This plate holder of an acoustic liquid handler carries one microplate (127.76 x 85.48 mm, 100 g) over a water nozzle, or upside down. Datum: nest centre, top face; x right, y back, z up, in mm.

- Four pads, 13.5 x 19.5, under the plate's corners: feet at z -7, M2.5 threads at x ±69, y ±31.
- Rear jaw: back at y 51; two ears 10 wide, 5 high, M3 threads at x ±22, y 57.5.
- Keeper on top: M2.5 screws at x ±9, y 54.5 and 60.5.
- Three levers, z -4 to -10, on M3 pivots at x/y -55.5/-52, 45.5/-52 and 72.8/-3.5; arms 20.5, 11.5, 11.5. The front springs push 10 N when opened. The left tip, at x -35, draws back to y -48.
- Two 5 mm dowels enter from behind: x ±75, z -5, 16 long.
- The 13 mm nozzle rises 5 mm inside; its axis reaches x -53.2, y ±34.9.
- Well A1's corner, rear left, is marked.
- Water, 70% ethanol.
- 120 a year, interchangeable.

Nozzle, levers and dowels all need room in one thin C-shaped piece, and any frame must fit any holder. I mill it from 6061-T6, 10 mm thick, and anodise it against water and ethanol.

At the corners the opening is 120 mm wide. The nozzle reaches 53.2 + 6.5 = 59.7 mm from the centre, which leaves 0.3 mm.

A 4 mm roof over the levers takes their pivot threads. Behind the front levers a wall stops them and backs their springs. The front is open for 70 mm, so the left tip can draw back.

The front arm is narrowest beside the right lever's tip, at 6.9 x 4 mm. With the lever open, 10 N x 29 mm on 4 x 6.9²/6 = 32 mm³ gives only 9 MPa.

The left dowel has a round 5.03 mm hole and locates the frame. The right one has a slot 5.6 mm wide, which accepts 0.3 mm of pitch error either way but still holds the frame level.

CAD program (build123d, mm):

```python
"""Frame."""

from build123d import *

UP = (0, 0, 1)
DOWN = (0, 0, -1)
FRONT = (0, -1, 0)
CUT = Mode.SUBTRACT
METRIC = {2: (0.4, 2.4, 4.5), 2.5: (0.45, 2.9, 5), 3: (0.5, 3.4, 6), 4: (0.7, 4.5, 8), 5: (0.8, 5.5, 10), 6: (1, 6.6, 11)}  # pitch, clearance, counterbore


def grid(xs, ys):
    return [(x, y) for x in xs for y in ys]


SEAT = -4.5
A1_MARK = (-75.5, 56)
FRAME_HALF, FRAME_INNER, FRAME_FRONT, FRAME_BACK, FRAME_T, FRAME_BAR = 81, 66.6, -55.5, 64, 10, 13
PAD, PAD_R, PAD_T, PAD_SCREW, PAD_SINK, LEDGE = [(60, 24), (73.5, 24), (73.5, 36.5), (66.5, 43.5), (60, 43.5)], 4.5, 2.5, (69, 31), 1.5, -6
PADS = grid((-PAD_SCREW[0], PAD_SCREW[0]), (-PAD_SCREW[1], PAD_SCREW[1]))
JAW_SCREWS = grid((-22, 22), (57.5,))
JAW_EAR = 5
KEEPER_SCREWS = grid((-9, 9), (54.5, 60.5))
DOWELS = grid((-75, 75), (-FRAME_T / 2,))
DOWEL_OUT = 16
DOWEL_HOLE = 5.03
DOWEL_SLOT = 5.6  # the left dowel locates it, and a slot for the right one takes up the error in their pitch
FINGERS = {"Left finger": ((-55.5, -52), 0, 20.5, 8), "Right finger": ((45.5, -52), 0, 11.5, 14), "Side finger": ((72.8, -3.5), 90, 11.5, 14)}
RIB = 4
FINGER_TOP = -4


def facing(at, way):
    return Plane(origin=at, z_dir=way).location


def on(way, level, points):
    """Places on the face at that level, with their z along way."""
    k = [abs(v) for v in way].index(1)
    return [facing((*p[:k], level, *p[k:]), way) for p in points]


def block(x0, x1, y0, y1, z0, z1, radius=0, mode=Mode.ADD):
    with BuildSketch(Plane.XY.offset(z0)) as plan:
        with Locations(((x0 + x1) / 2, (y0 + y1) / 2)):
            RectangleRounded(abs(x1 - x0), abs(y1 - y0), radius) if radius else Rectangle(abs(x1 - x0), abs(y1 - y0))
    extrude(plan.sketch, z1 - z0, mode=mode)


def rods(d, places, length, mode=Mode.ADD):
    with Locations(*places):
        Cylinder(d / 2, length, align=(Align.CENTER, Align.CENTER, Align.MIN), mode=mode)


def holes(d, places, depth=15):
    rods(d, places, depth, CUT)


def cleared(size, places, depth=15, sink=0):
    holes(METRIC[size][1], places, depth)
    if sink:
        holes(METRIC[size][2], places, sink)


def tapped(size, places, depth):
    """A blind thread, drilled three pitches deeper."""
    holes(size, places, depth)
    holes(size - METRIC[size][0], places, depth + 3 * METRIC[size][0])


def pad_outline(hand):
    with BuildSketch() as outline:
        Polygon(*[(x, hand * y) for x, y in PAD[::hand]], align=None)
        fillet(outline.vertices(), PAD_R)
    return outline.sketch


inner = FRAME_BACK - FRAME_BAR
(_, front), _, _, _ = FINGERS["Left finger"]
(x, y), _, arm, _ = FINGERS["Side finger"]
tip = y + arm
with BuildPart() as part:
    block(-FRAME_HALF, FRAME_HALF, FRAME_FRONT, FRAME_BACK, -FRAME_T, 0, 2)
    block(-FRAME_INNER, FRAME_INNER, -46, inner, LEDGE, 0, 3.5, CUT)
    with BuildSketch(Plane.XY.offset(SEAT - PAD_T)):
        offset(pad_outline(1), 0.1)
        mirror(about=Plane.XZ)
        mirror(about=Plane.YZ)
    extrude(amount=FRAME_T, dir=UP, mode=CUT)
    block(-60, 60, -46, inner, -FRAME_T, 0, 3.5, CUT)
    block(-FRAME_INNER, FRAME_INNER, -16, 20, -FRAME_T, 0, 3.5, CUT)
    block(-39, 31, FRAME_FRONT, 0, -FRAME_T, 0, mode=CUT)
    block(-FRAME_HALF, FRAME_HALF, FRAME_FRONT, front + RIB, -FRAME_T, FINGER_TOP, mode=CUT)
    block(52, 63, front, -38, -FRAME_T, FINGER_TOP, 2, CUT)  # room for the right finger's tip
    block(52, 63, front + RIB - 0.6, -38, FINGER_TOP, 0, 2, CUT)
    block(x - RIB, FRAME_HALF + 2, y - arm - 4.5, tip, -FRAME_T, FINGER_TOP, 2, CUT)  # room for the side finger and its tip
    block(60, FRAME_HALF, tip - 4, tip + 7, -FRAME_T, FINGER_TOP, mode=CUT)
    block(60, 70, tip - 4, tip + 7, FINGER_TOP, 0, 2, CUT)
    holes(3, on(DOWN, 0, [at for at, *_ in FINGERS.values()]))
    holes(4.5, on(DOWN, 0, [A1_MARK]), 0.5)  # well A1 goes to this corner
    cleared(2.5, on(UP, -FRAME_T, PADS), sink=PAD_SINK)
    for x, _ in JAW_SCREWS:  # room for the jaw's ears
        block(x - 5.2, x + 5.2, inner, FRAME_BACK, -FRAME_T, JAW_EAR - FRAME_T, mode=CUT)
    cleared(3, on(DOWN, 0, JAW_SCREWS), sink=2)
    tapped(2.5, on(DOWN, 0, KEEPER_SCREWS), 5)
    holes(DOWEL_HOLE, on(FRONT, FRAME_BACK, DOWELS[:1]), DOWEL_OUT + 1)
    with BuildSketch(Plane.XZ.offset(-FRAME_BACK)):
        with Locations(DOWELS[1]):
            SlotOverall(DOWEL_SLOT, DOWEL_HOLE)
    extrude(amount=DOWEL_OUT + 1, dir=FRONT, mode=CUT)

result = part.part
```
